We need 2,000 a year of the screw that tightens a rotary table's clamp with 2 kN, turned by a hand lever that is pushed with 80 N at 30 mm from the screw's axis. Measured up from the body's front face, the clamp's top is at 18.5 mm with a 6.6 mm hole through it, the body below has an M6 thread 14 mm deep, and the table's rim passes alongside, 6.5 mm from the screw's axis. The lever is up to 10 mm thick and has an M6 end 8 mm long with a 7.5 mm shoulder; when tight it must point about 54 degrees from the table's outward radius, so that it can turn back 45 degrees before it meets the rim.

The hand gives 80 × 0.03 = 2.4 Nm, and an M6 thread turns that into 2.4 / (0.2 × 0.006) = 2 kN. Its 20 mm² core then sees 100 MPa, which C45 carries easily. The screw is turned from bar.

The shank is 30 mm long, so 11.5 mm enters the body and the tip stays 2.5 mm short of the thread's end. The last 16 mm are threaded.

The head is 10 mm across, which leaves 1.5 mm to the rim. Its M6 cross hole lies 8 mm above the shoulder, so a 10 mm lever clears the clamp by 3 mm. A recess 8 mm across gives the lever's shoulder a flat to tighten on instead of the round head.

Where the thread starts does not fix where the head stops. The cross hole is therefore marked off with the screw tight, so that the lever gets its swing.

The model, in build123d:

```python
"""Clamp screw: z = 0 is the head's shoulder, which sits on the clamp's top, 18.5 mm above the body's front face."""

from build123d import *

EDGE = 0.5  # chamfer of turned edges
CLAMP_HEAD_D = 10
CLAMP_HEAD_L = 14
CLAMP_SHANK_L = 30
HANDLE_Z = 8
HANDLE_SEAT = 3.5
HANDLE_SEAT_D = 8


def radial(radius, z, angle=0):
    """The place on a cylinder about Z, looking outward."""
    return Rot(0, 0, angle) * Pos(radius, 0, z) * Rot(0, 90, 0)


def section(*corners):
    """The half section of a turned piece, from corners (diameter, z) or (diameter, z, chamfer)."""
    with BuildSketch(Plane.XZ) as sketch:
        Polygon(*[(d / 2, z) for d, z, *_ in corners], align=None)
        for d, z, size in [corner for corner in corners if len(corner) == 3]:
            chamfer(sketch.vertices().sort_by_distance((d / 2, z, 0))[0], size)
    return sketch.sketch


with BuildPart() as screw:
    revolve(section((0, -CLAMP_SHANK_L), (6, -CLAMP_SHANK_L, 0.7), (6, 0), (CLAMP_HEAD_D, 0), (CLAMP_HEAD_D, CLAMP_HEAD_L, EDGE), (0, CLAMP_HEAD_L)), Axis.Z)
    with Locations(radial(CLAMP_HEAD_D / 2, HANDLE_Z)):
        CounterBoreHole(3, HANDLE_SEAT_D / 2, CLAMP_HEAD_D / 2 - HANDLE_SEAT)

result = screw.part
```
